Needed 300 times a year, this piece holds the far end of a painting robot's elbow axle in its ear and clamps the joint's bearings. Distances run outward from the joint's middle: a taper roller bearing's 35 mm cone ends at 50 mm, a seal for a 45 mm shaft runs at 51 to 58 mm, and the ear has a 45 mm bore from 62 to 94 mm with four M6 threads on a 62 mm circle. The axle is 35 mm thick and ends at 74 mm with an M16 thread; a cap screw of 40 mm in it must press the piece against the cone, and in a crash the bearing, centred at 41 mm, loads this side with 12.5 kN.

One piece has to support the axle, carry a seal and pass on a screw's pull, so I make it a cup. It is turned from C45, with the 45 mm outside and the 35 mm bore cut in one chucking so that they run true.

The rim starts at 50 mm and bears on the cone. The bore ends at 76 mm, 2 mm beyond the axle's tip, so the axle's tip takes none of the screw's pull from the cone. A 10 mm floor carries the screw's head, which lies in a 26 mm pocket.

Even if the ring took all the bending at the ear's inner face, it would hold: 12.5 kN × 21 mm to the ear's face is 262 N·m, or 46 MPa in a 45/35 mm tube.

An 80 mm flange takes four M6 screws into the ear. They are tightened after the M16, so that the bearings are clamped before the ear has a say. Cone to ear face is 44 mm; if rim to flange were 44 mm too, then with a small error in either the flange could land first and the ear would take part of the pull. So the flange's underside lies 0.5 mm farther out, at 94.5 mm. The gap that is left with the M16 tight is measured, the cup is drawn out again, and 45 x 55 mm shim rings, together no thicker than the gap, are slid onto it; then the M16 is tightened anew, and the M6 screws after it. Two more M6 threads jack the cup out.

The part in FreeCAD (millimetres):

```python
"""Trunnion. A cup on the shaft's end. Its screw clamps cones, spacer and shim solid, so the preload closes through the hub and not through the ears."""

import math
import FreeCAD as App
import Part
from FreeCAD import Vector

FIT = 0.04


def polar(r, angle):
    return r * math.cos(math.radians(angle)), r * math.sin(math.radians(angle))


def circle_of(count, r, start=0):
    return [polar(r, start + 360 * k / count) for k in range(count)]


EAR_Y = 94
FLANGE_GAP = 0.5  # from ear to flange, so that the rim lands first; shimmed once it is measured with the M16 tight
TRUNNION_D, TRUNNION_SCREWS, JACK_HOLES = 45, circle_of(4, 31, 45), circle_of(2, 31)  # journal and jacking threads
ELBOW_BEARING_Y = (32, 50)
ELBOW_SHAFT_END = 74
ELBOW_SCREW_Y = 86


def broken(profile, edge):
    """A turned profile (r, z), anticlockwise, with a lead-in chamfer on each square outside corner; a third number overrides it."""
    points = []
    for a, b, c in zip(profile[-1:] + profile, profile, profile[1:] + profile[:1]):
        size = b[2] if len(b) > 2 else edge
        a, b, c = (Vector(p[0], p[1], 0) for p in (a, b, c))
        into, out = (b - a).normalize(), (c - b).normalize()
        if into.cross(out).z > 0:
            points += [b - into * size, b + out * size]
        else:
            points.append(b)
    return [(p.x, p.y) for p in points]


def turned(profile, edge=0.5):
    points = [Vector(r, 0, z) for r, z in broken(profile, edge)]
    face = Part.Face(Part.makePolygon(points + points[:1]))
    return face.revolve(Vector(0, 0, 0), Vector(0, 0, 1), 360)


def drilled(points, level, d, depth):
    return [Part.makeCylinder(d / 2, depth, Vector(x, y, level - depth)) for x, y in points]


def counterbored(points, level, d, depth, head_d, above):
    """A clearance hole under a screw's seat, and room for its head above."""
    return drilled(points, level, d, depth) + drilled(points, level + above, head_d, above)


ELBOW_PILOT_R = (TRUNNION_D - FIT) / 2  # it lies in an ear, the seal runs on it, and its end bears on a cone
ELBOW_FLANGE = [(ELBOW_PILOT_R, ELBOW_BEARING_Y[1], 1), (ELBOW_PILOT_R, EAR_Y + FLANGE_GAP), (40, EAR_Y + FLANGE_GAP), (40, EAR_Y + 8, 2)]


def elbow_flange_holes():
    holes = counterbored(TRUNNION_SCREWS, EAR_Y + 4, 6.6, 4, 11, 4)
    holes += drilled(JACK_HOLES, EAR_Y + 8, 6, 8)  # M6
    return holes


floor = ELBOW_SHAFT_END + 2
trunnion = turned([(17.5, ELBOW_BEARING_Y[1]), *ELBOW_FLANGE, (13, EAR_Y + 8), (13, ELBOW_SCREW_Y), (8.75, ELBOW_SCREW_Y), (8.75, floor), (17.5, floor)])
trunnion = trunnion.cut(elbow_flange_holes())

result = trunnion
Part.show(result)
```
